The rear lid of a belt housing, which also carries a clevis that can hold the whole cylinder. Origin: the ball screw's axis; y is up.

- Housing outline: 52 mm wide from y = -26 to 34.5, then 68 mm wide up to 102.5.
- Its M3 threads, 10 mm deep: (±22, 0), (±22, 30), (±30, 67.5), (0, -22), (0, 98.5).
- Its dowels, 3 mm thick and standing out 3 mm: (±22, 6.5).
- Clevis: flat foot, four M6 screws on 42 x 26 mm about the origin.
- Load at the clevis: 3,600 N, push and pull.
- Pulleys and their screw heads turn as near as 1.3 mm inside the joint face.
- Taken off for belt changes. Room behind the housing: 10 mm.
- 600 a year.

Pull is the hard case: it hangs on the M3 screws. The two at (±22, 0) are nearest to the clevis's screws. If they took it all, each would carry 1,800 N, or 358 MPa on 5.03 mm², below the 640 MPa yield of a class 8.8 screw.

The cover is flat 6061 plate, milled to the housing's outline. At 7 mm thick it gives the M6 screws more than one diameter of thread. They must end inside it, or they would press on the housing's wall and lift the cover.

The M3 heads sink into 3.3 mm counterbores, so the clevis has a flat seat. The screws' clearance holes would let the cover shift, so two 3.05 mm dowel holes, 3.5 mm deep, bring it back to the same place after each belt change. The inner face stays flat, clear of the pulleys.

The part in FreeCAD (millimetres):

```python
"""Case cover."""

import FreeCAD as App
import Part
from FreeCAD import Vector

FOLDED_WIDTH, FOLDED_CORNER = 52, 4
CLEARANCE = {2: 2.2, 2.5: 2.7, 3: 3.4, 4: 4.5, 5: 5.5}
CENTRES, CASE_WIDE, CASE_TOP, CASE_SHOULDER, CASE_CORNER = 67.5, 68, 102.5, 34.5, 4.5
COVER_THICK = 7
COVER_SCREW = 3
COVER_SPOT = 6
COVER_SPOT_DEEP = 3.3
COVER_SCREWS = [(x * side, y) for x, y in ((22, 0), (22, 30), (30, CENTRES)) for side in (1, -1)] + [(0, -22), (0, 98.5)]
DOWEL = 3
DOWEL_IN_COVER = 3.5
DOWEL_PLAY = 0.05
DOWELS = [(22, 6.5), (-22, 6.5)]
REAR_MOUNT, REAR_MOUNT_THREAD = (42, 26), 6


def corners(wide, high=None, y=0):
    """Four places on a rectangle."""
    return [(i * wide / 2, y + j * (high or wide) / 2) for i, j in ((1, 1), (-1, 1), (-1, -1), (1, -1))]


def boss(d, z0, z1, at=((0, 0),)):
    """A round step from z0 to z1, at each place."""
    return [Part.makeCylinder(d / 2, z1 - z0, Vector(x, y, z0)) for x, y in at]


def bore(shape, d, z0, z1, at=((0, 0),)):
    return shape.cut(boss(d, z0, z1, at))


def round_corners(shape, radius, x, ys):
    """Fillet the upright edges at x and -x, at each y."""
    edges = [e for e in shape.Edges
             if e.BoundBox.ZLength > COVER_THICK - 0.01
             and abs(abs(e.CenterOfMass.x) - x) < 0.01
             and any(abs(e.CenterOfMass.y - y) < 0.01 for y in ys)]
    return shape.makeFillet(radius, edges)


def case_plate():
    half = FOLDED_WIDTH / 2
    lower = Part.makeBox(FOLDED_WIDTH, CENTRES + half, COVER_THICK, Vector(-half, -half, 0))
    upper = Part.makeBox(CASE_WIDE, CASE_TOP - CASE_SHOULDER, COVER_THICK, Vector(-CASE_WIDE / 2, CASE_SHOULDER, 0))
    plate = lower.fuse(upper).removeSplitter()
    plate = round_corners(plate, FOLDED_CORNER, half, [-half])
    plate = round_corners(plate, CASE_CORNER, CASE_WIDE / 2, [CASE_SHOULDER, CASE_TOP])
    return round_corners(plate, 3.2, half, [CASE_SHOULDER])


cover = case_plate()
cover = bore(cover, CLEARANCE[COVER_SCREW], 0, COVER_THICK, COVER_SCREWS)
cover = bore(cover, COVER_SPOT, 0, COVER_SPOT_DEEP, COVER_SCREWS)
cover = bore(cover, DOWEL + DOWEL_PLAY, COVER_THICK - DOWEL_IN_COVER, COVER_THICK, DOWELS)
cover = bore(cover, DOWEL - 0.2, COVER_THICK - DOWEL_IN_COVER - 1, COVER_THICK, DOWELS)
cover = bore(cover, REAR_MOUNT_THREAD, 0, COVER_THICK, corners(*REAR_MOUNT))  # for a rear clevis

result = cover
Part.show(result)
```
